A female cam connector locks onto its mating nose by a single button inside the socket. Please design the button; all radii are from the socket's axis.

The brass socket has a 17.5 mm bore and is 24 mm outside, where a close rubber sleeve slides over it. A 4 mm hole goes through the wall 11.5 mm behind the face, countersunk outside at 90° to 6.4 mm.

The nose is 17.3 mm thick. It enters with a flat, 6.4 mm from its own axis, passing the button. Turned, it takes the button into a groove 7 mm wide, whose floor rises to 6.85 mm from the nose's axis. There the button must wedge the nose against the far side of the bore. Turned the wrong way, the nose stops against the button with up to 5 N m. The button is never replaced. There are two in each adapter, so 10,000 a year.

The button is a rivet, cold headed from ductile C260 brass, with its head in the bore and its tail spread into the countersink from outside.

The head's tip lies 6.75 mm from the axis. The nose has 0.1 mm of play to each side, so a floor at 6.85 mm just pushes it onto the bore. The flat still passes with at least 0.25 mm to spare. A 6 mm head leaves 1 mm of play in the groove. Its edge is rounded to 0.5 mm.

The back of the head is bedded to the curve of the bore, so the wedging force goes straight into the wall and does not work the tail loose. In a wrong twist the flat tips by about 8.5° and meets the rim of the head, where its push has a lever of only 3.55 mm about the axis. Without friction that gives 5,000/3.55 = 1,410 N. Nearly all of it, 1,390 N, also goes into the wall: on half of the head's 15.7 mm² seat that is 177 MPa, and cold-worked brass yields at about 300. Only 1,410 × sin 8.5° = 208 N is left across the 4 mm shank, or 17 MPa, which brass bears easily.

The tail fills the countersink to 5.6 mm across and ends 0.4 mm below the surface, out of the rubber sleeve's way.

CAD program (build123d, mm):

```python
"""Cam button. As staked on a mandrel: the head is bedded on the bore, and the tail fills the countersink. Z is measured from the socket's axis."""

from build123d import *

CONTACT_D = 24
SOCKET_D = 17.5
SOCKET_L = 23
BUTTON_D = 4
BUTTON_HEAD_D = 6
BUTTON_PROUD = 2
BUTTON_ROUND = 0.5
BUTTON_SINK_D = 5.6
BUTTON_SUNK = 0.4


def outline(points):
    """A polygon; a corner with a third number is rounded to that radius."""
    with BuildSketch() as sketch:
        Polygon(*[p[:2] for p in points], align=None)
        for p in points:
            if len(p) > 2:
                fillet(sketch.vertices().sort_by_distance((*p[:2], 0))[0], p[2])
    return sketch.sketch


def turned(profile, arc=360):
    """A profile of (radius, z) revolved about Z, evenly to both sides of X."""
    with BuildPart() as solid:
        with BuildSketch(Plane.XZ.rotated((0, 0, -(arc % 360) / 2))):
            add(outline(profile))
        revolve(axis=Axis.Z, revolution_arc=arc)
    return solid.part


def rod(d, start, end, d_end=None):
    return turned([(0, start), (d / 2, start), ((d_end or d) / 2, end), (0, end)])


def across(z, y=0):
    """Turns Z into X, at that height."""
    return Pos(0, y, z) * Rot(0, 90, 0)


tip, top, r, sink = SOCKET_D / 2 - BUTTON_PROUD, CONTACT_D / 2 - BUTTON_SUNK, BUTTON_D / 2, BUTTON_SINK_D / 2
with BuildPart() as button:
    add(turned([(0, tip), (BUTTON_HEAD_D / 2, tip, BUTTON_ROUND), (BUTTON_HEAD_D / 2, top), (0, top)]))
    add(across(0) * rod(SOCKET_D, -SOCKET_L, SOCKET_L), mode=Mode.INTERSECT)
    add(turned([(0, tip + 1), (r, tip + 1), (r, top - sink + r), (sink, top), (0, top)]))

result = button.part
```
